The right front corner of a sweeping robot carries a position lamp. Its cover forms part of the body's skin and should glow evenly in turquoise.

x runs forward from the rear axle, y to the left, z up from the ground.
- Skin to match at z 650: front bowed at radius 1,800 with its crown at x 924, side at y −307 leaning inward by 3°, corner radius 72. Neighbouring panels are vacuum formed, 3 mm thick.
- Opening: from y −180 on the front round to a rear edge near x 738 that leans by 7°. It is 85 high.
- Its top follows the cowl's edge, which passes x 732, z 741; x 850, z 703; x 904, z 691. The cowl's own edge is that line moved 2.5 forward and 2.5 up.
- Behind: a trough with a flange to glue to, and a 3 W LED strip 20 mm back. Along the top, a black rubber strip that seals the cowl lies against the inner face, 9 to 13 mm deep.

Sun, rain, passing sleeves. 300 a year.

This shape curves in plan, leans, and has a swept upper edge. Bent sheet wouldn't meet its neighbours, so it is injection moulded. The tool is small enough to pay at 300 a year. Opened along the corner's diagonal, it releases front and side alike without undercuts. That direction is tipped up by 3°, which gives draft to the upper and lower edges where they run level.

Acrylic holds its colour in sunlight and is tinted through, so scratches don't show white. It must be an opal grade, which blurs the LEDs into one glow; a clear tint would show them as dots. The wall is 3 mm throughout, like the panels beside it. That keeps the outer face flush, the inner face level for the glued flange, and the glow even.

The lens stays 0.8 mm inside its opening at the front end, the rear edge and below, which takes up the spread of formed panels. Its top runs right up to the given line, as the cowl already keeps 2.5 mm away. There are no clips or screw holes: the flange behind holds it all round. The lens can't glow right to its edges, though: flange and rubber strip keep the light from the top 15 to 20 mm, from all that lies behind x 760, and from up to 10 mm at the bottom and 5 at the front end. So it has an opaque border, painted on the outside like the cowl: 20 mm wide along the top, from the rear edge forward to x 760, and along the bottom and the front end as wide as the flange behind it. The inside stays bare for the glue. The paint is one made for acrylic, which many solvents craze. Inside that border the glow isn't even either. The LED strip is only 24 mm high and runs level at z 659, while at the front the lit part reaches down to z 611. So far below a strip 20 mm back, less than a tenth of the direct light arrives. So the strip's designer is asked to cover the trough's back with LEDs from top to bottom, about 60 mm, in rows at most 20 mm apart. Until that is done, the glow stays uneven.

The part in build123d (millimetres):

```python
"""Right lens."""

import functools
import math
from build123d import *

def sin(degrees):
    return math.sin(math.radians(degrees))


def cos(degrees):
    return math.cos(math.radians(degrees))


def tan(degrees):
    return math.tan(math.radians(degrees))


RIGHT, LEFT = SIDES = (-1, 1)
UP = (0, 0, 1)
FAR = 1500  # reach of a cut that goes through everything
BELT_Z = 433
BELT_HALF = 330
BELT_REAR, BELT_FRONT = -248, 950
BELT_BOW_R, BELT_CORNER_R, BELT_REAR_R = 1800, 90, 60
WALL = 3
SHELL_Z = BELT_Z + 1
SHELL_HALF, SIDE_LEAN = 318, 3
SHELL_REAR, REAR_LEAN = -238, 3
FLARE_LIP, FLARE_HIGH, FLARE_IN, FLARE_R = 8, 45, 30, 12
BACK_SAG, BELT_BACK, BELT_BACK_R = 17, BELT_REAR - 4, 9000
ROOF_ROWS = [(-300, 1172, 1100, 70), (350, 1130, 480, 130), (1020, 1024, 316, 125)]  # x, crown height, crown radius, shoulder radius
FRONT_ROWS = [(420, 937), (800, 908), (1200, 836)]  # height, x on the middle line
BROW_R, TAIL_R = 72, 50
COWL_ROOF = [(428, 1170), (496, 1000)]  # the cowl's edge from the side: straight over the roof ...
COWL_SWEEP = [(520, 910), (598, 826), (732, 741), (850, 703), (904, 691)]  # ... then sweeping down to the nose
NOSE_TOP = COWL_SWEEP[-1][1]
LAMP_Y, LAMP_HIGH, LAMP_REAR, LAMP_RAKE, LENS_GAP = 180, 85, 738, 7, 0.8


def level(z=0):
    """A plane seen from above: x, y."""
    return Plane.XY.offset(z)


def flank(y=0):
    """A plane seen from the right: x, z. Its normal is -Y."""
    return Plane.XZ.offset(-y)


def across(x=0):
    """A plane seen from ahead: y, z."""
    return Plane.YZ.offset(x)


def block(xs, ys, zs, mode=Mode.ADD):
    """Feature: a box between two values on each axis."""
    with Locations((sum(xs) / 2, sum(ys) / 2, sum(zs) / 2)):
        Box(abs(xs[1] - xs[0]), abs(ys[1] - ys[0]), abs(zs[1] - zs[0]), mode=mode)


def outline(plane, points):
    """A polygon; a third number on a point rounds that corner."""
    with BuildSketch(plane) as shape:
        with BuildLine():
            Polyline(*[p[:2] for p in points], close=True)
        make_face()
        for u, v, r in (p for p in points if len(p) == 3):
            fillet(shape.vertices().sort_by_distance((u, v, 0))[0], r)
    return shape.sketch


def prism(plane, points, high, mode=Mode.ADD):
    """Feature: a polygon extruded from a plane."""
    extrude(outline(plane, points), amount=high, dir=plane.z_dir, mode=mode)


def belt_outline(z, inset=0):
    """The plan of the body at the belt line."""
    with BuildSketch(level(z)) as plan:
        Rectangle(2 * FAR, 2 * (BELT_HALF - inset))
        with Locations((BELT_BACK + BELT_BACK_R, 0)):
            Circle(BELT_BACK_R - inset, mode=Mode.INTERSECT)
        with Locations(Pos(BELT_FRONT - BELT_BOW_R, 0) * Rot(0, 0, 180)):
            Circle(BELT_BOW_R - inset, mode=Mode.INTERSECT)
        fillet(plan.vertices().sort_by(Axis.X)[-2:], BELT_CORNER_R - inset)
        fillet(plan.vertices().sort_by(Axis.X)[:2], BELT_REAR_R - inset)
    return plan.sketch


def side_y(z, inset=0):
    return SHELL_HALF - (z - SHELL_Z) * tan(SIDE_LEAN) - inset / cos(SIDE_LEAN)


def rear_x(z, inset=0):
    return SHELL_REAR + (z - SHELL_Z) * tan(REAR_LEAN) + inset / cos(REAR_LEAN)


def roof_section(x, top, crown_r, shoulder_r, inset):
    """Across the shell: leaning sides, round shoulders and a crowned roof."""
    centre_z = top - crown_r
    blend = SIDE_LEAN + math.degrees(math.acos((side_y(centre_z) * cos(SIDE_LEAN) - shoulder_r) / (crown_r - shoulder_r)))
    y, z = (crown_r - shoulder_r) * cos(blend), centre_z + (crown_r - shoulder_r) * sin(blend)
    left = [(y + (shoulder_r - inset) * cos(a), z + (shoulder_r - inset) * sin(a)) for a in (SIDE_LEAN, (SIDE_LEAN + blend) / 2, blend)]
    right = [(-u, v) for u, v in left]
    with BuildSketch(across(x)) as section:
        with BuildLine():
            Polyline(left[0], (side_y(SHELL_Z, inset), SHELL_Z), (-side_y(SHELL_Z, inset), SHELL_Z), right[0])
            ThreePointArc(*right)
            ThreePointArc(right[-1], (0, top - inset), left[-1])
            ThreePointArc(*left)
        make_face()
    return section.sketch


def plan_section(z, front, inset):
    """Level through the shell: a bowed front, and a flat back whose ends curve away to give the side shells draft."""
    half, radius, rear = BELT_HALF + 30, BELT_BOW_R - inset, rear_x(z, inset)
    side_x = front - inset - radius + math.sqrt(radius ** 2 - half ** 2)
    with BuildSketch(level(z)) as section:
        with BuildLine():
            ThreePointArc((side_x, -half), (front - inset, 0), (side_x, half))
            Bezier(*[(rear + BACK_SAG * (-1) ** k, half * (k / 3 - 1)) for k in range(7)])
            for side in SIDES:
                Line((rear + BACK_SAG, side * half), (side_x, side * half))
        make_face()
    return section.sketch


@functools.cache
def skin(inset=0):
    """The whole upper body as one solid, or what lies so far inside it. All panels are cut from it."""
    kink = SHELL_Z + FLARE_LIP - inset * math.tan(math.atan2(FLARE_IN, FLARE_HIGH) / 2)
    with BuildPart() as body:
        loft([roof_section(*row, inset) for row in ROOF_ROWS])
        loft([plan_section(*row, inset) for row in FRONT_ROWS], mode=Mode.INTERSECT)
        for end, radius in ((-1, BROW_R), (0, TAIL_R)):
            fillet(body.faces().sort_by(Axis.X)[end].edges().sort_by(Axis.Z)[1:], radius - inset)
        with BuildPart() as flare:
            loft([belt_outline(kink, inset), belt_outline(kink + FLARE_HIGH, inset + FLARE_IN)], ruled=True)
            extrude(belt_outline(kink, inset), amount=-3 * FLARE_LIP, dir=UP)
            fillet(flare.edges().filter_by_position(Axis.Z, kink - 0.1, kink + 0.1), FLARE_R - inset)
    return body.part


@functools.cache
def layer(outer=0, inner=WALL):
    """The skin between two depths."""
    with BuildPart() as hollow:
        add(skin(outer))
        block((-FAR, FAR), (-FAR, FAR), (0, SHELL_Z), Mode.SUBTRACT)
        add(skin(inner), mode=Mode.SUBTRACT)
    return hollow.part


def cowl_edge(forward=0, up=0):
    """The cowl's edge seen from the side, shifted so far."""
    top, shoulder, *sweep = [(x + forward, z + up) for x, z in COWL_ROOF + COWL_SWEEP]
    with BuildLine() as edge:
        roof = Line(top, shoulder)
        Spline(shoulder, *sweep, tangents=(roof % 1, (1, 0)))
    return edge.wire()


def cowl_zone(forward=0, up=0, mode=Mode.SUBTRACT):
    """Feature: all that lies ahead of and above the cowl's edge."""
    edge = cowl_edge(forward, up)
    with BuildSketch(flank()) as zone:
        with BuildLine():
            add(edge)
            Polyline(edge @ 1, (FAR, (edge @ 1).Y), (FAR, (edge @ 0).Y), edge @ 0)
        make_face()
    extrude(zone.sketch, amount=BELT_HALF + 20, both=True, mode=mode)


def lamp_rear_x(z):
    return LAMP_REAR - (z - NOSE_TOP) * tan(LAMP_RAKE)


@functools.cache
def lamp_zone(grow=0):
    """The room of the right corner lamp, open toward the cowl."""
    with BuildPart() as zone:
        cowl_zone(0, -LAMP_HIGH - grow, Mode.ADD)
        rear = [(lamp_rear_x(z) - grow, z) for z in (NOSE_TOP - 1.5 * LAMP_HIGH, NOSE_TOP + 1.5 * LAMP_HIGH)]
        prism(flank(-LAMP_Y + grow), [*rear, (1000, rear[1][1]), (1000, rear[0][1])], 160, Mode.INTERSECT)
    return zone.part


@functools.cache
def make_right_lens():
    """Opal. An opaque border is painted on its outside: 20 along the top, all behind x 760, and over the flange at the bottom and the front end"""
    with BuildPart() as lens:
        add(layer())
        add(lamp_zone(-LENS_GAP), mode=Mode.INTERSECT)
        cowl_zone()
    return lens.part


result = make_right_lens()
```
